Two painted plastic shells, front and rear, meet over the crown of a delivery robot. Nothing holds their edges level there, and a hand on the crown would open a step. This piece prevents that.

Datum: the robot's middle plane and the floor, in mm.

- Both shells are 4 thick. The seam lies in one upright plane across the robot, with a 0.3 gap.
- The outer skin at the seam passes through heights of 999 in the middle, 985 at 93 to each side, 960 at 135 and 915 at 175.
- Screws hold both shells at a height of about 770, on each side.
- The rear shell must come off straight to the rear, while the front one stays.
- Load: 100 N pressed down on either edge.
- Nothing may show outside.
- 50 a year.

The rear shell has to slide away, so the piece can be fixed to one shell only. It is bonded inside the front shell and reaches under the rear one like a tongue.

Each side laps 12 mm. In front the bond line is 0.05 mm. Behind, 0.3 mm of play lets the shell slide on without scraping, and that play limits the step when the rear edge is pressed down. The front half ends flush with the front shell's edge, so it stays clear of the rear shell even when the seam is pushed shut. If it ran 0.5 mm past the middle of the seam, 0.35 mm of it would lie under the rear shell with 0.05 mm of room at most, and the shell's edge could catch on it.

Pressing the front edge, or lifting the rear one, moves the two apart. This strip alone passes none of the 100 N on the front edge to the rear shell, and so misses that half of its load; until the rear shell has a keeper, only the side screws and the shells' own stiffness hold there. So, before this strip is made, the rear shell's designer is asked for a keeper along the whole strip: a printed piece, bonded inside that shell over 15 mm, starting 1 mm behind this one, and stepped down 5.3 mm to a tongue 4 mm thick that reaches 10 mm forward under this one. The crown falls about 0.5 mm to the rear over those 10 mm, so a tongue that followed it with 0.3 mm of play would jam. Its upper face must run straight to the rear, 0.3 mm clear of this strip's rear edge; then it slides off with its shell. With the keeper, this strip's rear edge sinks 0.3 mm and then bears on the tongue. If 30 mm of the strip's length takes the 100 N there, 12 mm behind the seam, its 4.7 mm of thickness bends with 6 × 100 × 12 / (30 × 4.7²) = 11 MPa, and printed PA12 bears about 45.

It follows the crown down to a height of 915 mm on both sides, where the outline has turned well toward the upright. At nearly 5 mm it is thicker than the shells, so it stiffens the front edge.

Its two faces follow two different curved skins. Printing in PA12 copies both directly, and at 50 a year no mould would pay.

The part in build123d (millimetres):

```python
"""Seam strip. Bonded in the front shell's crown, it laps under the rear shell and keeps that shell's edge from sinking."""

import math
from bisect import bisect
from functools import cache
from itertools import accumulate
from build123d import *

WALL = 4  # formed shells
SEAM_Y = -35  # where the front and rear shells meet; y runs to the rear from midway between the axles
BODY_HALF = 222
BODY_TOP = 990
BODY_WIDEST = 640
BODY_KEEL = 324
BELLY_DEPTH, BACK_DEPTH, BACK_LEAN = 270, 240, 50
FLARE, FLARE_RUN = 0.026, 290  # draft toward the seam
FACE_HALF, FACE_MID, FACE_TOP, FACE_CHIN, FACE_FULL = 193, 757, 935, 622, 3.1  # the black window as it shows
FACE_Y, FACE_NOSE, FACE_R = -344, 660, 1100  # the face is a cylinder about x, foremost at FACE_NOSE
RIM, BROW_RISE, BROW_HALF, CHIN_BLEND = 9, 34, 122, 30
TAIL_Z, TAIL_HALF, TAIL_OUT = 959, 105, 58  # the lip over the door
GLUE, SAW_GAP = 0.05, 0.15  # bond line; room at a sawn rim
LAP = 12
LAP_Z = 915


def ease(t):
    t = min(max(t, 0), 1)
    return t * t * (3 - 2 * t)


def spaced(points, count):
    """count + 1 points at even steps along a fine polyline."""
    run = [0, *accumulate(math.dist(a, b) for a, b in zip(points, points[1:]))]
    out = []
    for k in range(count + 1):
        s = run[-1] * k / count
        i = min(bisect(run, s), len(run) - 1)
        t = (s - run[i - 1]) / (run[i] - run[i - 1])
        out.append(tuple(a + (b - a) * t for a, b in zip(points[i - 1], points[i])))
    return out


def face_y(z):
    return FACE_Y + FACE_R - math.sqrt(FACE_R ** 2 - (z - FACE_NOSE) ** 2)


def room_left(x, z):
    """1 in the middle of the body's outline at the seam, 0 on it and outside."""
    high = ((z - BODY_WIDEST) / (BODY_TOP - BODY_WIDEST)) ** 2.6 if z > BODY_WIDEST else ((BODY_WIDEST - z) / (BODY_WIDEST - BODY_KEEL)) ** 8
    return max(1 - (abs(x) / BODY_HALF) ** (3.4 - 0.8 * ease((z - 500) / 400)) - high, 0)


def hood(x, z):
    """Under 1 inside the mouth of the hood that carries the face and the brow."""
    high = FACE_TOP - FACE_MID + BROW_RISE * math.exp(-(abs(x) / BROW_HALF) ** 3) if z > FACE_MID else FACE_MID - FACE_CHIN
    return ((abs(x) / (FACE_HALF + RIM)) ** FACE_FULL + (abs(z - FACE_MID) / (high + RIM)) ** FACE_FULL) ** (1 / FACE_FULL)


def front_depth(x, z):
    """How far the front stands from the seam: a full belly, and the hood growing out of it."""
    left, out = room_left(x, z), (hood(x, z) - 1) * 150
    belly, mouth = BELLY_DEPTH * left ** (1 / 3.2), SEAM_Y - face_y(z)
    return belly + (mouth - belly) * math.exp(-out / CHIN_BLEND) * (left / (left + out / 400)) ** (1 / 3) if left else 0


def back_depth(x, z):
    """How far the back stands from the seam: it leans in toward the crown, whose lip overhangs the door."""
    left = room_left(x, z)
    lip = TAIL_OUT * ease((z - TAIL_Z + 36 + 36 * (x / TAIL_HALF) ** 2) / 36) * math.exp(-(x / TAIL_HALF) ** 4) * (1 - math.exp(-14 * left))
    return (BACK_DEPTH - BACK_LEAN * ease((z - 700) / 300)) * left ** (1 / 3.2) + lip


def flare(y):
    return 1 + FLARE * max(1 - abs(y - SEAM_Y) / FLARE_RUN, 0) ** 1.5


def edge_of(inside, x, z, way, far=600.0):
    """Where a ray from x, z leaves a region."""
    near = 0.0
    for _ in range(28):
        r = (near + far) / 2
        near, far = (r, far) if inside(x + r * way[0], z + r * way[1]) else (near, r)
    return x + near * way[0], z + near * way[1]


def nose(band):
    """The round end that closes the hood on the forming tool; it is trimmed away."""
    mouth, way = Vector(band[0]), (Vector(band[0]) - Vector(band[1])).normalized()
    inward = lambda u: Vector(mouth.X * u, face_y(z := FACE_MID + (mouth.Z - FACE_MID) * u) - 30, z)
    return bezier([inward(0.03), inward(0.8), mouth + way * 36, mouth], 60)[:-1]


@cache
def body_net(way):
    """Ribs from the middle of the front (-1) or the back (1) out to the seam."""
    depth, ribs = front_depth if way < 0 else back_depth, []
    seam = [edge_of(room_left, 0, FACE_MID, (math.sin(k * math.pi / 360), -math.cos(k * math.pi / 360))) for k in range(721)]
    for ex, ez in spaced(seam, 72)[:-1]:
        first = edge_of(lambda u, _: hood(ex * u, FACE_MID + (ez - FACE_MID) * u) < 1, 0, 0, (1, 0), 1)[0] if way < 0 else 0.03
        shares = [first + (1 - first) * (1 - (1 - k / 200) ** 3) for k in range(200)]
        band = [*((x := ex * u, SEAM_Y + way * depth(x, z := FACE_MID + (ez - FACE_MID) * u), z) for u in shares), (ex, SEAM_Y, ez)]
        band = [(x * flare(y), y, BODY_WIDEST + (z - BODY_WIDEST) * flare(y)) for x, y, z in band]
        ribs.append(spaced(nose(band) + band if way < 0 else band, 40))
    return ribs


def normals(ribs, pull):
    """Outward normals of a net; along the rim they lie square to the pull."""
    out, last = [], len(ribs[0]) - 1
    for i, rib in enumerate(ribs):
        ahead, behind = ribs[(i + 1) % len(ribs)], ribs[i - 1]
        out.append([(Vector(rib[min(k + 1, last)]) - Vector(rib[max(k - 1, 0)])).cross(Vector(ahead[k]) - Vector(behind[k])).normalized() for k in range(last + 1)])
    sign = math.copysign(1, out[0][0].dot(pull))
    pole = sum((rib[0] for rib in out), Vector()).normalized() * sign
    return [[pole, *(n * sign for n in rib[1:-1]), (rib[-1] - pull * rib[-1].dot(pull)).normalized() * sign] for rib in out]


def skin(ribs, pull, offset):
    """The solid under a net, with its surface moved out by offset. An inner one runs 1 past the rim."""
    pull = Vector(pull)
    ways = normals(ribs, pull)
    moved = [[Vector(p) + n * offset for p, n in zip(*pair)] for pair in zip(ribs, ways)]
    pole = ways[0][0]
    level = sum(rib[0].dot(pole) for rib in moved) / len(moved)
    for rib in moved:
        rib[0] += pole * (level - rib[0].dot(pole))
        rib[-1] -= pull * (offset < 0)
    rings = [Wire([Edge.make_spline(list(ring), periodic=True, parameters=list(range(len(ring) + 1)))]) for ring in zip(*moved)]
    return Solid.make_loft(rings)


front_skin = cache(lambda offset=0: skin(body_net(-1), (0, -1, 0), offset))
back_skin = cache(lambda offset=0: skin(body_net(1), (0, 1, 0), offset))


def bezier(pulls, count):
    n = len(pulls) - 1
    return [tuple(sum((Vector(p) * (math.comb(n, i) * (k / count) ** i * (1 - k / count) ** (n - i)) for i, p in enumerate(pulls)), Vector())) for k in range(count + 1)]


def cuboid(xs, ys, zs):
    (x0, x1), (y0, y1), (z0, z1) = sorted(xs), sorted(ys), sorted(zs)
    return Solid.make_box(x1 - x0, y1 - y0, z1 - z0, Plane((x0, y0, z0)))


def lap(skin_, ys, gap):
    return (cuboid((-200, 200), ys, (LAP_Z, 1010)) & skin_(-WALL - gap)) - skin_(-WALL - 5)

with BuildPart() as part:
    # the front half ends flush with its shell, clear of the rear shell's edge; the rear half runs into it
    add([lap(front_skin, (SEAM_Y - LAP, SEAM_Y - SAW_GAP), GLUE), lap(back_skin, (SEAM_Y - 0.5, SEAM_Y + LAP), 2 * SAW_GAP)])

result = part.part
```
